Right half of a drone's upper body, with a battery bay; 20,000 a year, IP45, 3 g landings. Datum: amid the rotors at arm height; x right as seen from the front, y aft, z up, mm.

- Battery: 1.35 kg, 64 wide, 86 high, 175 long, 0.6° taper, slid in from behind. Axis x = 43, z = 63; rear face y = 135. Grooves 2 deep, 5 to 7 wide, run along the middle of top and bottom. Plug 12 x 16 at x = 29, inside a 26 mm foam ring; its socket, with 0.25 mm of room round the plug, begins at y = -43.
- Left half: meets at x = 0.
- Tub: wall at x = 65.9, top z = 17; M2 threads at y = -60 and 72, z = 13.5. Arm behind y = 86. Foam on the rim from y = 80 aft.
- Nose ends at y = -77; roof foam at z = 130.
- Glasses at z = 116.5: 9 mm at y = -63, 107 (side), x = 35 (rear); 7 mm at y = 16, 28 and x = 6.
- Lever parts at x = 0, tail: 4 mm at z = 63, 3 mm at 70.3, 5 mm at 55.

The battery is wider than the room beside the joint, so the bay is left open on its outer side and the pack stands 7 mm proud. Something else must then keep it from sliding out sideways: rails along the bay's roof and floor enter the pack's grooves. At 3 g they hold 40 N.

The bay has 0.3 mm of play, so that a dirty pack still slides. For the last 14 mm the play is only 0.1 mm, which lines the plug up with its socket. A round seat in the end wall takes the foam ring.

PC-ABS, injection moulded with 2 mm walls, gives bay, rails and outer skin in one piece. The lower edge laps 7 mm over the tub's wall to shed water, and ends at y = 86 to clear the arm; behind that the bay's floor presses on the foam on the tub's rim. Three bosses at the joint, with 1.8 mm pilot holes, take thread-forming screws from the left half.

The part in CadQuery (millimetres):

```python
"""Right shell. Half of the upper body: outer skin, battery bay with its rails, bosses at the joint."""

import math
import cadquery as cq

DRAFT = 0.6
WALL = 2
PILOT = 1.8  # for 2.2 mm thread-forming screws
BODY_HALF = 68
NOSE_SEAM_Y = -77
TAIL_Y = 135
RIM_Z = 17
SKIRT_Z = 10
EAVE_Z = 131
HULL_HALF = 65.9
SIDE_EYE_Y, SIDE_EYE_Z, SIDE_BASE, SHORT_BASE = 22, 116.5, 170, 70
BARREL_H = 4
LENS_D = 9
RANGER_D = 7
RANGER_BASE = 12
TAPE_T = 1.5
SEAM_GAP = 1
TAIL_SKIRT_HALF, TAIL_SKIRT_Z = 20, 5  # at the tail the shells lap over the tub's rim and its notch
PACK_X = 43
PACK_Z = 63
PACK_W = 64
PACK_H = 86
PACK_L = 175
PACK_PLAY = 0.3
PACK_PLUG_X = -14
PACK_HOME_L = 14
PACK_HOME_PLAY = 0.1
PLUG_SEAL_D = 26
LEVER_PIN_R = 7.3
LEVER_BALL_R = 8
TAIL_TAPES = ((TAIL_SKIRT_Z + 5, PACK_Z - 10.5), (PACK_Z + 9, EAVE_Z - TAPE_T)) if False else (
    (TAIL_SKIRT_Z, PACK_Z - 10.5), (PACK_Z + 9, EAVE_Z - TAPE_T))  # the seam between the shells is taped below and above the lever's hub
STOP_PIN_D = 3


def slope(angle):
    return math.tan(math.radians(angle))


SPINE_SCREWS = [(-22, 63), (96, 34), (96, 92)]


def pack_plane(z):
    """A workplane across the pack; z runs forward from the rear face."""
    return cq.Workplane("XZ", origin=(PACK_X, TAIL_Y - z, PACK_Z))


def outline(work, corners, inset=0):
    """A wire through counterclockwise corners (x, y) or (x, y, radius), drawn in by inset."""
    spots = [cq.Vector(c[0], c[1]) for c in corners]
    turns = []
    for k, corner in enumerate(corners):
        a = (spots[k] - spots[k - 1]).normalized()
        b = (spots[(k + 1) % len(spots)] - spots[k]).normalized()
        at = spots[k] + cq.Vector(-a.y - b.y, a.x + b.x) * (inset / (1 + a.dot(b)))
        if len(corner) < 3:
            turns.append([at])
            continue
        radius, half = corner[2] - inset, math.acos(a.dot(b)) / 2
        run = radius * math.tan(half)
        turns.append([at - a * run, at + (b - a).normalized() * (radius / math.cos(half) - radius), at + b * run])
    work = work.moveTo(turns[0][-1].x, turns[0][-1].y)
    for turn in turns[1:] + turns[:1]:
        work = work.lineTo(turn[0].x, turn[0].y)
        if len(turn) == 3:
            work = work.threePointArc(turn[1], turn[2])
    return work.close()


def stepped(corners, levels):
    """One outline at several (height, inset) along the pack: drafted walls with broken edges."""
    wires = [outline(pack_plane(z), corners, inset).val() for z, inset in levels]
    return cq.Workplane(obj=cq.Solid.makeLoft(wires, True))


def eye_holes(work, base, depth):
    """Windows for a stereo pair and the infrared ranger between them."""
    return (
        work.rarray(base, 1, 2, 1).circle((LENS_D + 0.6) / 2).extrude(depth)
        .rarray(RANGER_BASE, 1, 2, 1).circle((RANGER_D + 0.6) / 2).extrude(depth)
    )


BAY = [(-PACK_W / 2, -PACK_H / 2, 6), (-3.5, -PACK_H / 2), (-2.5, 2 - PACK_H / 2), (2.5, 2 - PACK_H / 2), (3.5, -PACK_H / 2), (PACK_W, -PACK_H / 2, 5),
       (PACK_W, PACK_H / 2, 5), (3.5, PACK_H / 2), (2.5, PACK_H / 2 - 2), (-2.5, PACK_H / 2 - 2), (-3.5, PACK_H / 2), (-PACK_W / 2, PACK_H / 2, 6)]  # rail grooves
BAY_WALL = [(-PACK_W / 2, 0.3 - PACK_H / 2, 6), (PACK_W, -0.7 - PACK_H / 2), (PACK_W, 0.7 + PACK_H / 2), (-PACK_W / 2, PACK_H / 2 - 0.3, 6)]
SHELL_PLAN = [(-10, -90), (BODY_HALF, -90), (BODY_HALF, 118, 10), (54, TAIL_Y - 0.55, 10), (-10, TAIL_Y + 0.1)]

# outer skin
shell = outline(cq.Workplane(origin=(0, 0, TAIL_SKIRT_Z)), SHELL_PLAN).extrude(EAVE_Z - SEAM_GAP - TAIL_SKIRT_Z)
shell = shell.cut(outline(cq.Workplane(), SHELL_PLAN, WALL).extrude(EAVE_Z + 1))

# battery bay and bosses at the joint
front = TAIL_Y - PACK_L - WALL - 0.5
length = PACK_L + 2 * WALL
walls = stepped(BAY_WALL, [(0, -PACK_PLAY - WALL), (length, length * slope(DRAFT) - PACK_PLAY - WALL)])
bay_plan = [(-10, front + 0.1), (BODY_HALF, front - 0.8), *SHELL_PLAN[2:]]
shell = shell.union(walls.intersect(outline(cq.Workplane(), bay_plan, 0.7).extrude(EAVE_Z)))
boss = cq.Solid.makeCone(5.5 / 2, 5.5 / 2 + 14 * slope(1), 14)
shell = shell.union(cq.Workplane("YZ").pushPoints(SPINE_SCREWS).eachpoint(lambda loc: boss.moved(loc), True))
plays = [(-1, PACK_PLAY), (PACK_L - PACK_HOME_L - 6, PACK_PLAY), (PACK_L - PACK_HOME_L, PACK_HOME_PLAY), (PACK_L, PACK_HOME_PLAY)]
shell = shell.cut(stepped(BAY, [(z, z * slope(DRAFT) - play) for z, play in plays]))

# seams and lower edge
seam = [(0, NOSE_SEAM_Y + SEAM_GAP), (80, NOSE_SEAM_Y + SEAM_GAP), (80, -100), (-20, -100), (-20, 150), (0, 150)]
shell = shell.cut(cq.Workplane().polyline(seam).close().extrude(EAVE_Z + 1))
shell = shell.cut(cq.Workplane(origin=(TAIL_SKIRT_HALF, -100, 0)).box(80 - TAIL_SKIRT_HALF, 250, SKIRT_Z, centered=False))
# the skirt ends ahead of the rear arm
shell = shell.cut(cq.Workplane(origin=(TAIL_SKIRT_HALF, 86, 0)).box(80 - TAIL_SKIRT_HALF, 64, RIM_Z + 0.1, centered=False))
for start, end in TAIL_TAPES:
    shell = shell.cut(
        cq.Workplane(origin=(0, TAIL_Y, start - 1)).box(SEAM_GAP, 3 * WALL, end - start + 2, centered=(True, True, False))
    )

# front wall of the bay
shell = shell.cut(pack_plane(PACK_L - 1).center(PACK_PLUG_X, 0).rect(14, 18).extrude(WALL + 2).edges("|Y").fillet(2))
shell = shell.cut(
    pack_plane(PACK_L + SEAM_GAP - TAPE_T).center(PACK_PLUG_X, 0).circle((PLUG_SEAL_D + 0.4) / 2).extrude(TAPE_T)
)
shell = shell.cut(pack_plane(PACK_L - 1).center(6, 0).circle(4).extrude(1.7))  # clears the pack's gate

# eyes
eye_x = BODY_HALF - BARREL_H
eye_boss = cq.Solid.makeCone(8, 8 - 2.5 * slope(35), 2.5)
shell = shell.union(
    cq.Workplane("YZ", origin=(eye_x + 3.5, SIDE_EYE_Y, SIDE_EYE_Z))
    .rarray(SIDE_BASE, 1, 2, 1)
    .eachpoint(lambda loc: eye_boss.moved(loc), True)
)
shell = shell.cut(eye_holes(cq.Workplane("YZ", origin=(eye_x, SIDE_EYE_Y, SIDE_EYE_Z)), SIDE_BASE, 7))
rear = cq.Plane(origin=(0, TAIL_Y - 3.2, SIDE_EYE_Z), xDir=(-1, 0, 0), normal=(0, 1, 0))
shell = shell.cut(eye_holes(cq.Workplane(rear), SHORT_BASE, 7))

# lever, its stop pin and ball
for z, d in ((0, 4.3), (LEVER_PIN_R, STOP_PIN_D + 0.3), (-LEVER_BALL_R, 5.3)):
    shell = shell.cut(cq.Workplane("XZ", origin=(0, TAIL_Y + 1, PACK_Z + z)).circle(d / 2).extrude(4))

# screws
shell = shell.cut(
    cq.Workplane("YZ", origin=(HULL_HALF - 1, 0, 13.5)).pushPoints([(-60, 0), (72, 0)]).circle(1.2).extrude(4)
)
shell = shell.cut(cq.Workplane("YZ", origin=(-1, 0, 0)).pushPoints(SPINE_SCREWS).circle(PILOT / 2).extrude(8))

result = shell
```
